Small pivots in a robot hand need a bearing between a hardened 1.97 mm pin and the link that turns on it. The link's seat is a reamed 3.0 mm hole. It occurs in three places: in both flanks of an aluminium lever 8.8 mm wide, in aluminium ears 3 mm thick, and in the eyes of a steel bar 3 mm thick, which runs between cheeks with 0.1 mm of play on each side.

The bar is the worst case, with one bearing per eye: 142 N while it moves and 456 N standing still. Motion is to and fro, up to about 90°, for a million cycles. The pivots are greased at assembly and work in dry indoor air. One hand takes twelve, so 4,800 a year.

The pin is hard, so the bush should be the softer partner and keep grease: phosphor bronze, turned, reamed and parted off the bar.

I make it 2.0 mm long. In the 3 mm bar it then lies 0.5 mm below each face and can't rub on the cheeks. With the edge taken off, 1.85 mm of bore carries the pin: 142 / (2 × 1.85) = 38 MPa moving and 123 MPa standing still. The second figure is high for a bearing, but nothing turns under it.

The outside is 3.02 mm, a 0.02 mm press in the seat, and the wall is 0.5 mm. Pressing closes the bore a little, so it is reamed to 2.0 mm in line afterwards, which leaves 0.03 mm of play. A 0.15 mm bevel leads the outside into its seat, and another at the outer end leads the pin into the bore.

The part in CadQuery (millimetres):

```python
"""Pivot bush."""

import cadquery as cq

PIN_D = 2.0
PIVOT_BUSH_D = 3.0
SMALL_BUSH_L = 2.0
BUSH_EDGE = 0.15
PRESS = 0.02


inside = PIN_D
outside = PIVOT_BUSH_D
length = SMALL_BUSH_L

hole, fit = inside / 2, (outside + PRESS) / 2

# Half section (r, z), revolved about Z
result = (
    cq.Workplane("XZ")
    .polyline(
        [
            (hole + BUSH_EDGE, 0),
            (fit, 0),
            (fit, BUSH_EDGE - length),
            (fit - BUSH_EDGE, -length),
            (hole, -length),
            (hole, -BUSH_EDGE),
        ]
    )
    .close()
    .revolve(360, (0, 0, 0), (0, 1, 0))
)
```
